Four rope winches sit on plates against a frame of 40 mm slot profile. Two corners of each plate lie on a frame member; the other two overhang it and need something to stand on.

- The part stands on the member's side face, over its 8.2 mm slot, and its front is flush with the member's 40 mm wide front.
- The plate's M8 screw meets that front 80 mm from the foot. It must be adjustable along the part.
- A winch rope pulls with up to 1,200 N, at worst along the part and away from its foot, 40 mm in front of the frame. The plate's screw rows are 100 mm apart, so each part is pressed back with 240 N.
- Eight serve the winches. Four more hang under arms of the same profile, one of them carrying a 340 g sensor 45 mm below the arm.
- 120 a year.

With 120 a year and only a simple job to do, the best part is one with no machining but the saw cut. A 100 mm length of 40 x 40 slot profile in 6063-T6 does it. Its front slot takes the plate's screw at any height, and 20 mm remains beyond the 80 mm station for the slot nut.

The profile's 6.8 mm core passes an M6 screw from end to end. A 110 mm screw pulls the stub onto a nut in the member's slot, so no bracket takes up room beside the winch.

The foot has to hold 240 N x 80 mm = 19.2 N m. The plate's four screws share the rope's pull, so each part is also drawn off its foot with 300 N at its front, 40 mm from the rear edge on which it tips: 12 N m more. Over half the 40 mm foot that is 31,200 / 20 = 1,560 N in the screw, which is little for an M6.

The model, in CadQuery:

```python
"""Stub."""

import cadquery as cq

STUB_LENGTH = 100

# 40 series, slot 8, light; core for M8
grid = 40
slot_width = 8.2  # opening
lip = 4.3
skin = 1.6
cavity = 10.2  # half its width
depth = 12.5
web = 1.3  # step of the diagonal web
core = 6.8
radius = 4


def mirrored(half):
    """A closed outline from its right half, given from the bottom up."""
    return half + [(-x, y) for x, y in reversed(half)]


half = grid / 2
floor = half - depth
near, far = cavity + skin, half - skin

flank = [
    (floor - web, floor),
    (cavity, cavity + web),
    (cavity, half - skin),
    (slot_width / 2 + skin, half - skin),
    (slot_width / 2 + skin, half - lip),
    (slot_width / 2, half - lip),
    (slot_width / 2, half + 1),
]
slot = cq.Workplane("XY").polyline(mirrored(flank)).close().extrude(STUB_LENGTH)

corner = (
    cq.Workplane("XY")
    .center((near + far) / 2, (near + far) / 2)
    .rect(far - near, far - near)
    .extrude(STUB_LENGTH)
    .edges("|Z and (not >(1,1,0))")
    .fillet(0.5)
    .edges(">(1,1,0)")
    .fillet(radius - skin)
)

piece = (
    cq.Workplane("XY")
    .rect(grid, grid)
    .extrude(STUB_LENGTH)
    .edges("|Z")
    .fillet(radius)
    .faces(">Z")
    .workplane()
    .hole(core)
)
for angle in (0, 90, 180, 270):
    piece = piece.cut(slot.rotate((0, 0, 0), (0, 0, 1), angle))
    piece = piece.cut(corner.rotate((0, 0, 0), (0, 0, 1), angle))

result = piece
```
